The top and bottom boards of a chest are 18 mm thick with a raw core, and this strip hides that core along each short end. The finished board is 436 mm from front to rear; at both corners the strip meets another that runs along the long edge at 90 degrees, and the joint shows. Hands and dusters brush the outer corners, the room is between 35 and 65% relative humidity, and with four ends to a chest 1,200 strips are needed a year.

Solid oak edging strip matches an oak-veneered board and can be eased without exposing the core, which veneer alone can't. The strip is 2 mm thick, enough for a 1 mm chamfer on both outer edges with 1 mm of full-width wood behind it against the board.

It is 18 mm wide, like the board, and 436 mm long on its outer side. Both ends are mitred at 45 degrees, so the inner side is 432 mm and no end grain shows at the corners. A mitre saw cuts it from bought strip, and it is glued on along its whole length.

The part in CadQuery (millimetres):

```python
"""End band."""

import cadquery as cq

depth = 460
board = 18  # MDF, bought veneered in oak on both faces
band = 2  # solid oak on its edges; the boards are cut that much smaller
ease = 1  # on the edges that a hand meets
front_t = 22
shut_gap = 2  # behind a shut front
case_y = front_t + shut_gap
deck_d = depth - case_y
band_section = [(ease, 0), (band, 0), (band, board), (ease, board), (0, board - ease), (0, ease)]
section = band_section
length = deck_d
mitred = True

part = cq.Workplane("YZ").polyline(section).close().extrude(length / 2, both=True)
if mitred:
    outline = [
        (-length / 2, 0),
        (length / 2, 0),
        (length / 2 - band, band),
        (-length / 2 + band, band),
    ]
    part = part.intersect(cq.Workplane("XY").polyline(outline).close().extrude(board))

result = part
```
